The sensor post of a driverless truck is a three-sided steel channel, open at the front. It needs a front that also holds a warning lamp.
- Channel walls: 5 mm steel, 90 mm apart inside. Their front edges are straight, 517 mm long, and lean 5.2° forward.
- A plate closes the post's top. About 60 mm of depth is left at mid-height.
- A navigation lidar stands on top, and its aim must not swing when the truck brakes or turns.
- Lamp, 0.4 kg: two M5 screws on the centreline, 294 and 426 mm up the slope from the post's foot, with its lead entering midway through a 20 mm hole.
- Welding is allowed. One per truck, 100 a year.

An open channel twists easily, and the lidar on top would show it. Welding a front between the walls turns the post into a closed box. At mid-height that raises the torsional stiffness about two hundred times, from 4A²t/p against the sum of bt³/3.

The front is a flat S235 strip, 89 × 514 × 5, laser-cut. It sits between the walls, flush with their edges, so the seams run along two open corners and nothing stands proud. It starts 1 mm above the foot and stops just short of the top plate, which leaves room for fitting on a slope. Across the post, a strip as wide as the gap won't go into a channel folded a few tenths narrow. So it is cut 1 mm narrower than the gap; the weld closes the half millimetre on each side.

Five millimetres matches the walls for welding and gives the lamp's M5 screws six turns of thread, so no nuts are needed inside a post that can hardly be reached once it is closed. The threads are tapped in a jig.

The model, in FreeCAD:

```python
"""Post front, drawn lying flat: y runs up the slope from the post's foot, and z = 0 is the outside."""

import FreeCAD as App
import Part
from FreeCAD import Vector

DOWN = Vector(0, 0, -1)
POST_HALF = 50
POST_Z = (1740, 2255)
POST_T = 5
SPOT_Z = 2100
SPOT_HOLES = (-66, 66)
SIDE_GAP = 0.5  # to each wall, for a channel folded narrow; the weld closes it


def span(half):
    return (-half, half)


def block(xs, ys, zs):
    return Part.makeBox(xs[1] - xs[0], ys[1] - ys[0], zs[1] - zs[0], Vector(xs[0], ys[0], zs[0]))


def drill(shape, d, depth, points, way):
    return shape.cut([Part.makeCylinder(d / 2, depth, Vector(*point), way) for point in points])


SPOT_UP = SPOT_Z - POST_Z[0]

plate = block(span(POST_HALF - POST_T - SIDE_GAP), (1, POST_Z[1] - POST_Z[0]), (-POST_T, 0))
plate = drill(plate, 5, POST_T, [(0, SPOT_UP + v, 0) for v in SPOT_HOLES], DOWN)
plate = drill(plate, 20, POST_T, [(0, SPOT_UP, 0)], DOWN)

result = plate
Part.show(result)
```
